A 3U battery module rests on rails and is held in its 19-inch rack by a bracket at each side. The bracket also carries a pull handle. Datum, in mm: x from the module's middle, y back from the case's front, z from mid height.
- Case side: x = 221, with M4 threads at y = 10.5, z = ±39.5.
- Rack to IEC 60297: 482.6 over both brackets, hole columns 465.1 apart, M6 screws at z = ±28.6. The rack post lies flat against the bracket's rear.
- Two handle posts, 7 in diameter with M4 threads in their feet, stand on the front face at y = 18.5, at x = 233, z = ±50. Each is pulled forward with 105 N.
- Both the posts and the case take countersunk M4 screws with small heads, 6.4 across.
- Modules sit directly above and below, at a pitch of 133.35.
- The bracket must be earthed through the case.
- 8,000 a year, for left and right together.

An angle does both jobs: one leg lies on the case and one on the rack post. I stamp it from 2.5 mm DC01. Each handle post pulls 10.75 mm out from the middle of the case leg. If only 20 mm of the bend beside it works, the stress is 105 × 10.75 / (20 × 2.5² / 6) = 54 MPa, well under yield.

The face is 132 mm high, inside the module pitch. Its upright slots, 7.5 × 17 mm, let the M6 screws sit about 4.5 mm higher or lower than nominal, so the module can rest on its rails before it is tightened.

The handle posts' screws are countersunk from behind, because a raised head would hold the face off the rack post. The case screws are countersunk too. All four countersinks fit the small 6.4 heads only: a standard M4 head, about 8 across and 2.7 high, would sink in by only (6.4 − 4) / 2 = 1.2 mm and stand 1.5 mm proud. All countersinks are drilled after folding and masked from the powder coat, so that the screws earth the ear.

Everything is symmetrical about mid height. Turned over, the right ear becomes the left one.

CAD program (CadQuery, mm):

```python
"""Rack ear. The right ear, about its mid height; turned over, it is the left one."""

import cadquery as cq

CASE_W = 442
SIDE = CASE_W / 2
RACK_W, RACK_HOLES = 482.6, 465.1
EAR_T, EAR_BEND_R, EAR_H, EAR_R = 2.5, 2, 132, 5
EAR_Y = 18.5
EAR_LEG, EAR_LEG_H = 16, 104
EAR_SLOT_W, EAR_SLOT_L, EAR_SLOT_PITCH = 7.5, 17, 59
EAR_SCREW_Y, EAR_SCREW_PITCH, EAR_HOLE = 10.5, 79, 4.5
HANDLE_X = 233
HANDLE_SPAN = 100
SUNK_HEAD = 6.4
BOTH = (-1, 1)

EAR_FLAT = SIDE + EAR_T + EAR_BEND_R
NOTCH_X = EAR_FLAT + EAR_T / 2
EAR_WING = [(EAR_FLAT, EAR_LEG_H / 2), (NOTCH_X, EAR_LEG_H / 2), (NOTCH_X, EAR_LEG_H / 2 + EAR_T),
            (SIDE + 0.5, EAR_LEG_H / 2 + EAR_T), (SIDE + 0.5, EAR_H / 2), (RACK_W / 2, EAR_H / 2)]

# The bent sheet: the leg along the case side and the flat in front of the rack post
bracket = (
    cq.Workplane("XY")
    .moveTo(SIDE, EAR_Y - EAR_LEG)
    .lineTo(SIDE, EAR_Y - EAR_BEND_R)
    .tangentArcPoint((EAR_FLAT, EAR_Y + EAR_T), relative=False)
    .lineTo(RACK_W / 2, EAR_Y + EAR_T)
    .lineTo(RACK_W / 2, EAR_Y)
    .lineTo(EAR_FLAT, EAR_Y)
    .tangentArcPoint((SIDE + EAR_T, EAR_Y - EAR_BEND_R), relative=False)
    .lineTo(SIDE + EAR_T, EAR_Y - EAR_LEG)
    .close()
    .extrude(EAR_LEG_H / 2, both=True)
    .edges("|X and <Y").fillet(EAR_R)
)

# The full height flat, with a relief notch at each end of the bend
wing = (
    cq.Workplane("XZ", origin=(0, EAR_Y, 0))
    .polyline(EAR_WING + [(x, -z) for x, z in reversed(EAR_WING)])
    .close()
    .extrude(-EAR_T)
    .edges("|Y and >X").fillet(EAR_R)
    .edges("|Y and <X").fillet(1.5)
    .edges("|Y").filter(lambda e: abs(e.Center().x - NOTCH_X) < 1e-3).fillet(1)
)

slots = (
    cq.Workplane("XZ", origin=(RACK_HOLES / 2, EAR_Y, 0))
    .pushPoints([(0, s * EAR_SLOT_PITCH / 2) for s in BOTH])
    .slot2D(EAR_SLOT_L, EAR_SLOT_W, 90)
    .extrude(-EAR_T)
)

ear = bracket.union(wing).cut(slots)

# Handle post screws, sunk from behind
ear = (
    ear.copyWorkplane(cq.Workplane("ZX", origin=(HANDLE_X, EAR_Y + EAR_T, 0)))
    .pushPoints([(s * HANDLE_SPAN / 2, 0) for s in BOTH])
    .cskHole(EAR_HOLE, SUNK_HEAD, 90, depth=EAR_T)
)

# Screws into the case side
ear = (
    ear.copyWorkplane(cq.Workplane("YZ", origin=(SIDE + EAR_T, EAR_SCREW_Y, 0)))
    .pushPoints([(0, s * EAR_SCREW_PITCH / 2) for s in BOTH])
    .cskHole(EAR_HOLE, SUNK_HEAD, 90, depth=EAR_T)
)

result = ear
```
